Pulls tools into a milling spindle with 3.5 kN and turns with it at 10,000 rpm. Datum: the stop face of a ring at the shaft's rear, where the bar rests with no tool.

- Ahead: a disc spring stack, 16.3 mm bore, pushes rearward on the bar 8.2 mm from the datum. The shaft's bore there is 35 mm.
- A gripper with an M10 x 1 thread and a 12 mm pilot bore is tightened against the bar 134.8 mm ahead.
- On release the bar moves 8 mm forward and must push the tool's stud, whose end lies 162.6 mm ahead, by 0.5 mm.
- Behind: the ring's 30 mm bore, 24.5 mm long, to be sealed throughout the stroke; two 4 mm dowels at 9.2 mm key the bar to it.
- A 28 mm bore collar starts at 34.5 mm, held by a 15 mm cross pin at 51.5 mm. The pin is waisted to 8.5 mm over its middle 6 mm, so that the air passes round it.
- A piston pushes with 8 kN at 86 mm, and feeds cleaning air at 6 bar to the tool.

One bar, 241.1 mm long, steps up from both ends to its head, so springs and gripper go on from the front and ring and collar from the rear.

The front stem has the M10 x 1 thread and a ground pilot. Its relief, 8.5 mm outside round the 4 mm air bore, is the weakest section: 3,500 / 44 mm² = 79 MPa from the tool's pull. Tightening the gripper stretches it too: 15 N·m / (0.2 x 10 mm) is about 7.5 kN, which makes 11,000 / 44 mm² = 250 MPa together, well under the 650 MPa that quenched and tempered 42CrMo4 bears before it yields. The 16 mm rod guides every disc. Its shoulder stops the gripper, which fixes the tip's reach.

The head is 34.98 mm, sliding in the shaft with 0.02 mm of play so that balance stays put. The 29.8 mm neck runs clear of the ring. Of its two O-ring grooves, the front one stays in the ring's bore over the whole stroke. Two 10 mm blind holes take a tommy bar during assembly.

42CrMo4 is turned on a tailstock, gun-drilled, cross-drilled, nitrided for the sliding faces, and ground.

The part in CadQuery (millimetres):

```python
"""Drawbar.

z = 0 is the bar's front tip and z runs rearward; the brief's datum, the ring's stop face, is at NECK_Z = 155.1.
NOSE_Z, END_RING_Z, COLLAR_Z, TOP_Z, GRIPPER_Z, STACK_Z and DRAWBAR_Z are places in the spindle,
counted from 10 mm ahead of the taper's gauge line.
"""

from math import radians, tan
import cadquery as cq

EDGE = 0.5
RELIEF_W = 3
SLIDE = 0.02  # play of the drawbar's ground guides

NOSE_Z = 10
END_RING_Z, COLLAR_Z, TOP_Z = 258.5, 278.5, 330
END_RING_T = 10
END_SPIGOT_L = 14.5
DOWEL_D = 4
DOWEL_SINK = 5.5
SEAT_Z = 100
HEAD_BORE = 35
STROKE, TAKE_UP, EJECT = 8, 3.5, 0.5  # a clamped tool holds the drawbar TAKE_UP off its rear stop
STUD_END, STUD_GRIP = 71.4, 63.7  # the stud's end and the gripping balls, from the gauge line
BALL_Z = 5.5
GRIPPER_L = 37.5
PILOT_D = 12
PILOT_Z = 31
STEM_THREAD = 10
GRIPPER_Z = NOSE_Z + STUD_GRIP + TAKE_UP - BALL_Z
NESTS = 30
DISC_T = 1.75
DISC_CONE = 0.7
PRELOAD = 0.15
NEST_FREE = 2 * DISC_T + DISC_CONE
NEST_FITTED = NEST_FREE - PRELOAD * DISC_CONE
ROD_D = 16  # guides every disc, and passes through their seat
SEAT_T = 3
STACK_Z, STACK_L = NOSE_Z + SEAT_Z + SEAT_T, NESTS * NEST_FITTED
DRAWBAR_Z = NOSE_Z + STUD_END - EJECT + STROKE
DRAWBAR_L, TAIL_Z = TOP_Z - DRAWBAR_Z, COLLAR_Z - DRAWBAR_Z
NECK_BORE, COLLAR_BORE = 30, 28
NECK_D, TAIL_D = NECK_BORE - 0.2, COLLAR_BORE - 0.03  # the neck runs clear; head and gripper guide the bar
STEM_D, HEAD_D, AIRWAY_D = PILOT_D - SLIDE, HEAD_BORE - SLIDE, 4
STEM_Z = GRIPPER_Z + PILOT_Z + EDGE - DRAWBAR_Z
ROD_Z = GRIPPER_Z + GRIPPER_L - DRAWBAR_Z  # the gripper is tightened against this shoulder
HEAD_Z = STACK_Z + STACK_L - DRAWBAR_Z  # the springs press here
NECK_Z = END_RING_Z - END_SPIGOT_L - DRAWBAR_Z  # stops on the end ring
NECK_END = TAIL_Z - 0.4  # clear of the collar, which its pin alone places

# Grooves: mouth and root diameters, z, width
STEM_RELIEF = (STEM_THREAD, 8.5, STEM_Z - 2, 2)
NECK_WIPER_Z = END_RING_Z + END_RING_T - EDGE - DRAWBAR_Z
NECK_WIPER = (NECK_D, 26.8, NECK_WIPER_Z, 2.7)  # in the end ring once a tool is held
NECK_SEAL = (NECK_D, 26.8, NECK_WIPER_Z - 4.2, 2.7)  # in the end ring over the whole stroke

DOWEL_Z = END_RING_Z - RELIEF_W - DOWEL_D / 2 - 0.3 - DRAWBAR_Z

# Holes on both sides of the neck: z, diameter, depth
DOWEL_HOLES = (DOWEL_Z, DOWEL_D, DOWEL_SINK + 1)
TOMMY_HOLES = (TAIL_Z + 2.5, 10, 6)
PIN_HOLE = 15
PIN_Z = 17


def point_length(d, point=118):
    return d / 2 * tan(radians(90 - point / 2))


# Half section of the bar, airway included
DRAWBAR = [
    (AIRWAY_D / 2 + EDGE, 0),
    (STEM_THREAD / 2 - 0.7, 0),
    (STEM_THREAD / 2, 0.7),
    (STEM_THREAD / 2, STEM_Z),
    (STEM_D / 2 - 0.3, STEM_Z),
    (STEM_D / 2, STEM_Z + 0.3),
    (STEM_D / 2, ROD_Z),
    (ROD_D / 2 - EDGE, ROD_Z),
    (ROD_D / 2, ROD_Z + EDGE),
    (ROD_D / 2, HEAD_Z),
    (HEAD_D / 2 - 0.2, HEAD_Z),
    (HEAD_D / 2, HEAD_Z + 0.2),
    (HEAD_D / 2, NECK_Z - 0.2),
    (HEAD_D / 2 - 0.2, NECK_Z),
    (NECK_D / 2, NECK_Z),
    (NECK_D / 2, NECK_END - 0.2),
    (NECK_D / 2 - 0.2, NECK_END),
    (TAIL_D / 2, NECK_END),
    (TAIL_D / 2, DRAWBAR_L - 1),
    (TAIL_D / 2 - 1, DRAWBAR_L),
    (AIRWAY_D / 2 + EDGE, DRAWBAR_L),
    (AIRWAY_D / 2, DRAWBAR_L - EDGE),
    (AIRWAY_D / 2, EDGE),
]

bar = cq.Workplane("XZ").polyline(DRAWBAR).close().revolve(360, (0, 0, 0), (0, 1, 0))

for mouth, root, z, width in (STEM_RELIEF, NECK_SEAL, NECK_WIPER):
    ring = cq.Workplane("XY", origin=(0, 0, z)).circle(mouth / 2).circle(root / 2).extrude(width)
    bar = bar.cut(ring)

for z, d, depth in (DOWEL_HOLES, TOMMY_HOLES):
    bottom = NECK_D / 2 - depth
    drill = (
        cq.Workplane("XZ", origin=(0, 0, z))
        .polyline([
            (bottom - point_length(d), 0),
            (bottom, d / 2),
            (NECK_D / 2 + 1, d / 2),
            (NECK_D / 2 + 1, 0),
        ])
        .close()
        .revolve(360, (0, 0, 0), (1, 0, 0))
    )
    bar = bar.cut(drill).cut(drill.rotate((0, 0, 0), (0, 0, 1), 180))

# Cross hole for the collar's pin
tail_pin_hole = (
    cq.Workplane("YZ", origin=(0, 0, TAIL_Z + PIN_Z))
    .circle(PIN_HOLE / 2)
    .extrude(TAIL_D, both=True)
)
result = bar.cut(tail_pin_hole)
```
